On a robot that washes solar panels, a nozzle holder is pressed against the underside of a 20 mm water pipe, and this part is its counterpart above the pipe. Two M3 x 12 screws come up through the holder, 19 mm either side of the pipe's axis, and have to find their thread here. The holder is 30 mm long along the pipe, and its clamping face lies 0.4 mm below the axis. The screws squeeze a rubber seal 11 mm across, on which surges of 6 bar add 57 N. Bristles sweep past 39 mm from the axis. Sun and water act on it all year, and 160 are needed a year.

This half only has to pull the holder up against the pipe, so it is a plain half shell: 4 mm of wall over the pipe, 30 mm long, with two ears for the screws. The ears reach 25 mm from the axis, well clear of the bristles. Its own clamping face also stays 0.4 mm off the axis. The 0.8 mm gap between the halves lets the screws close on the pipe and the seal before the ears can meet.

The load tries to open the shell round the pipe. It is printed solid in ASA with the pipe's seat upright, so each layer is a complete arch and the pull runs along the layers. Threads cut in a print this small would strip, so each ear has a 4 mm hole for a brass M3 insert, set from the clamping face. The screws pull it back toward that face, so only its knurl holds it, and they are tightened gently.

The part in build123d (millimetres):

```python
"""Saddle cap."""

import math
from build123d import *

CLEAR = {3: 3.4, 4: 4.5, 5: 5.5, 6: 6.6, 8: 9}  # clearance holes, ISO 273
G18, G14, G12 = (9.73, 0.907), (13.16, 1.337), (20.96, 1.814)  # ISO 228 pipe threads: diameter, pitch
GLUE_PLAY = 0.2
BUSHES = {  # brass bushes that are bonded into the prints: thread, outside diameter, length
    "nozzle": (G18, 12.5, 9), "fitting": (G14, 16, 9), "valve": (G12, 25, 13), "socket": ((16, 1.5), 19, 13), "connector": ((12, 1.5), 14.5, 8),
}
BAR_D = 20
JET_HOLE = 5
SADDLE_L = 30
SADDLE_R = 14
SADDLE_EAR = 19
SADDLE_EAR_R = 6
SADDLE_FLANGE = 6.5
SADDLE_GAP = 0.8
SADDLE_BLEND = 2
SEAL_D, SEAL_FLOOR = 11, 12
UP = (Align.CENTER, Align.CENTER, Align.MIN)


def polar(r, angle, centre=(0, 0)):
    return centre[0] + r * math.cos(math.radians(angle)), centre[1] + r * math.sin(math.radians(angle))


def at(x, y, z, way=(0, 0, 1), x_dir=None):
    """A place whose z axis points along way."""
    return Plane((x, y, z), x_dir=x_dir, z_dir=way).location


def outline(*points):
    """A flat face through corner points, whichever way round they run."""
    area = sum(a[0] * b[1] - b[0] * a[1] for a, b in zip(points, points[1:] + points[:1]))
    return Face(Wire.make_polygon(points if area > 0 else points[::-1]))


def bore(places, d, depth):
    """Cuts round holes into the piece that is being built, from each place down its z axis."""
    add([p * Solid.make_cylinder(d / 2, depth, Plane.XY.offset(-depth)) for p in places], mode=Mode.SUBTRACT)


def bush_seat(place, name):
    bore([place], BUSHES[name][1] + GLUE_PLAY, BUSHES[name][2])


def saddle_half(boss_d=0, boss_l=0, bush=None):
    """The half of a saddle that lies above the bar, with or without a port."""
    with BuildPart() as p:
        with BuildSketch(Plane.XZ) as section:
            Circle(SADDLE_R)
            Rectangle(2 * (SADDLE_EAR + SADDLE_EAR_R + 1), 2 * SADDLE_FLANGE)
            fillet([v for v in section.vertices() if abs(v.X) < SADDLE_R], SADDLE_BLEND)
        extrude(amount=SADDLE_L / 2, both=True)
        with BuildSketch():
            flank = polar(SADDLE_EAR_R, 41, (SADDLE_EAR, 0))
            add(outline(*[(sx * x, sy * y) for sx, sy, flip in ((1, 1, 1), (-1, 1, -1), (-1, -1, 1), (1, -1, -1)) for x, y in [flank, (SADDLE_R, SADDLE_L / 2)][::flip]]))
            with GridLocations(2 * SADDLE_EAR, 0, 2, 1):
                Circle(SADDLE_EAR_R)
        extrude(amount=2 * SADDLE_R, mode=Mode.INTERSECT)
        split(bisect_by=Plane.XY.offset(SADDLE_GAP / 2))
        if bush:
            with Locations((0, 0, SADDLE_FLANGE)):
                Cylinder(boss_d / 2, boss_l - SADDLE_FLANGE, align=UP)
            fillet([e for e in p.edges(Select.LAST) if e.geom_type == GeomType.BSPLINE], SADDLE_BLEND)
            bush_seat(Pos(0, 0, boss_l), bush)
            bore([Pos(0, 0, boss_l)], JET_HOLE, boss_l)
            bore([Pos(0, 0, SEAL_FLOOR)], SEAL_D, SEAL_FLOOR)
        Cylinder(BAR_D / 2, SADDLE_L, rotation=(90, 0, 0), mode=Mode.SUBTRACT)
        bore(SADDLE_SCREWS, CLEAR[3], SADDLE_FLANGE)
    return p.part


SADDLE_SCREWS = [Pos(s * SADDLE_EAR, 0, SADDLE_FLANGE) for s in (-1, 1)]
SADDLE_INSERTS = [at(s * SADDLE_EAR, 0, SADDLE_GAP / 2, (0, 0, -1)) for s in (-1, 1)]

with BuildPart() as p:
    add(saddle_half())
    bore(SADDLE_INSERTS, 4, 4)

result = p.part
```
